This is the rotating top of a drone's outer-rotor motor: it links magnet ring, shaft and propeller hub. We build 480 a year.

Heights are from the arm's axis below, on the motor's axis.

- Magnet ring: steel, 142 mm outside, 136 mm inside, top edge at 80. Its magnets end at 74.5.
- Stator: 128 mm across, windings up to 79; its carrier ends at 84.
- Shaft: 15.04 mm, with a 22 mm head that rests on the bell at 96. A 19 mm spacer bears on it from below at 86.
- Hub: sits on the bell at 96, held by four M5 screws on a 38 mm circle, at 45° to its long axis.

It passes 370 N of lift and 19 N·m at 2,400 rpm. The windings run hot, so it must also pull air up through the stator. Expect rain and dust.

Magnets and shaft must run true to each other, so I turn the ring's spigot and the shaft's bore in one chucking, from 6061-T6.

The spigot is 4 mm deep and 0.06 mm under the ring's bore, for bonding. It ends at 76, 1.5 mm above the magnets. The shaft bore is 15 mm, a press fit. A boss 48 mm across keeps the full 10 mm thickness round the shaft and gives the M5 threads their length. At 19 N·m each screw carries 19 / (4 × 0.019) = 250 N sideways.

Outside the boss, six pockets are milled from below, leaving a 1.5 mm skin and six 3 mm ribs. The ribs make the fan. They throw air out through eighteen 5 mm holes in the rim, three to a pocket and none behind a rib, and fresh air follows up through the stator. The closed top keeps rain from falling straight in.

CAD program (CadQuery, mm):

```python
"""Bell. Its ribs work as a fan, which draws air up through the stator and throws it out of the vents."""

import cadquery as cq

BELL_D = 142
BELL_Z = 80
BELL_TOP = 96
RING_BORE = 136
BELL_SPIGOT, BELL_BORE, BELL_CEILING, BELL_SKIN, BELL_BOSS_D, BELL_RIBS, BELL_VENTS, VENT_D = 4, 133, 86, 1.5, 48, 6, 18, 5
SHAFT_D = 15
HUB_SCREW_PCD = 38

SPIGOT_R = RING_BORE / 2 - 0.03
BELL_PROFILE = [
    (SHAFT_D / 2, BELL_CEILING + 0.3),
    (SHAFT_D / 2 + 0.3, BELL_CEILING),
    (BELL_BORE / 2, BELL_CEILING),
    (BELL_BORE / 2, BELL_Z - BELL_SPIGOT),
    (SPIGOT_R - 0.5, BELL_Z - BELL_SPIGOT),
    (SPIGOT_R, BELL_Z - BELL_SPIGOT + 0.5),
    (SPIGOT_R, BELL_Z),
    (BELL_D / 2, BELL_Z),
    (BELL_D / 2, BELL_TOP - 1.5),
    (BELL_D / 2 - 1.5, BELL_TOP),
    (SHAFT_D / 2 + 0.5, BELL_TOP),
    (SHAFT_D / 2, BELL_TOP - 0.5),
]
VENT_Z = BELL_CEILING + 3.8
VENT_DEPTH = (BELL_D - BELL_BORE) / 2 + 2.5
POCKET_DEPTH = BELL_TOP - BELL_SKIN - BELL_CEILING

piece = cq.Workplane("XZ").polyline(BELL_PROFILE).close().revolve(360, (0, 0, 0), (0, 1, 0))

# Pockets between the ribs; each bar across the bell leaves two ribs
pockets = (
    cq.Workplane("XY", origin=(0, 0, BELL_CEILING))
    .circle(BELL_BORE / 2 - 0.5)
    .circle(BELL_BOSS_D / 2)
    .extrude(POCKET_DEPTH)
)
bar = cq.Workplane("XY", origin=(0, 0, BELL_CEILING)).rect(BELL_D, 3).extrude(POCKET_DEPTH)
for k in range(BELL_RIBS // 2):
    pockets = pockets.cut(bar.rotate((0, 0, 0), (0, 0, 1), 360 * k / BELL_RIBS))
piece = piece.cut(pockets.edges("|Z").fillet(5.2))

# Hub screws, M5 through
piece = (
    piece.faces(">Z")
    .workplane(origin=(0, 0, BELL_TOP))
    .polarArray(HUB_SCREW_PCD / 2, 45, 360, 4)
    .hole(5)
)

# Vents, drilled inwards from the rim
vent = (
    cq.Workplane("YZ", origin=(BELL_D / 2 - VENT_DEPTH, 0, VENT_Z))
    .circle(VENT_D / 2)
    .extrude(VENT_DEPTH + 0.5)
)
for k in range(BELL_VENTS):
    piece = piece.cut(vent.rotate((0, 0, 0), (0, 0, 1), (180 + 360 * k) / BELL_VENTS))

result = piece
```
